Before a wafer saw's microscope can find the cutting lanes, water has to be blown off the spot it looks at. The lens catches spray too, and should be swept by the same air.

Heights count down from the underside of the microscope's body. Air comes from a blind hole of 3.1 mm in that face, 24.8 mm from the optical axis and 11 mm deep. A cross channel feeds it, and the channel's lower edge is 7.9 mm up the hole, so don't cover it.

The objective hangs beside the hole. Its ring light is 42 mm across and ends 24 mm down; the lens sits inside it, 21 mm down. The wafer lies 67 mm down while the microscope looks, but comes up to 56 mm during cutting.

The air is at 5 bar, switched by a valve. Surroundings are wet, with silicon dust. 150 a year.

Two jets are wanted from one hole: a strong one on the wafer and a weak one under the lens. A bent tube with a small hole in its side gives both.

It is stainless 304 tube, 3 mm outside and 2 mm inside, glued 6 mm deep into the body. That ends 1.9 mm short of the air channel. The tube passes the ring light with 2.3 mm to spare.

At 36 mm down it bends toward the optical axis, and its open end lies 45 mm down and 7 mm further in. The last leg leans 7 in 9. Carried on to the wafer, 22 mm lower, it meets the surface within 1 mm of the optical axis.

The lowest edge is 46 mm down, so 10 mm remain to the wafer during a cut.

The side jet is 0.8 mm wide and 26 mm down, so it blows just under the ring light and across the lens. It has 0.5 of 3.6 mm² of outlet, about a seventh.

CAD program (build123d, mm):

```python
"""Air nozzle. Blows the water off the wafer under the objective, which lies toward -x; a side jet sweeps the lens.
z points up along the hole's axis, and the underside of the microscope's body lies at z = 30."""

from build123d import *

UP = (0, 0, 1)
RIGHT = (1, 0, 0)
REAR = (0, 1, 0)
CUT = Mode.SUBTRACT


def across(axis, at):
    """The sketch plane square to an axis: y, z for "x"; x, z for "y"; x, y for "z"."""
    return {"x": Plane.YZ.offset(at), "y": Plane.XZ.offset(-at), "z": Plane.XY.offset(at)}[axis]


def raised(sketch, axis, span, mode=Mode.ADD):
    extrude(sketch, abs(span[1] - span[0]), dir={"x": RIGHT, "y": REAR, "z": UP}[axis], mode=mode)


def rod(axis, d, span, *centres, mode=Mode.ADD):
    with BuildSketch(across(axis, min(span))) as sketch:
        with Locations(*[c[:2] for c in centres] or [(0, 0)]):
            Circle(d / 2)
    raised(sketch.sketch, axis, span, mode)


def bore(axis, d, span, *centres):
    rod(axis, d, span, *centres, mode=CUT)


def bent(points, radius, d, wall=0):
    """Rod or tube along straights and bends."""
    with BuildLine() as path:
        FilletPolyline(*points, radius=radius)
    with BuildSketch(Plane(points[0], z_dir=Vector(points[1]) - Vector(points[0]))) as section:
        Circle(d / 2)
        if wall:
            Circle(d / 2 - wall, mode=CUT)
    sweep(section.sketch, path.wire())


NOZZLE_R = 7
JET_D = 0.8
NOZZLE_D = 3
NOZZLE_WALL = 0.5
SCOPE_Z = (30, 130)
LENS_JET_Z = 4
BLOWER_PATH = [(0, 0, SCOPE_Z[0] + 6), (0, 0, -6), (-7, 0, -15)]

with BuildPart() as nozzle:
    bent(BLOWER_PATH, NOZZLE_R, NOZZLE_D, NOZZLE_WALL)
    bore("x", JET_D, (-NOZZLE_D, 0), (0, LENS_JET_Z))

result = nozzle.part
```
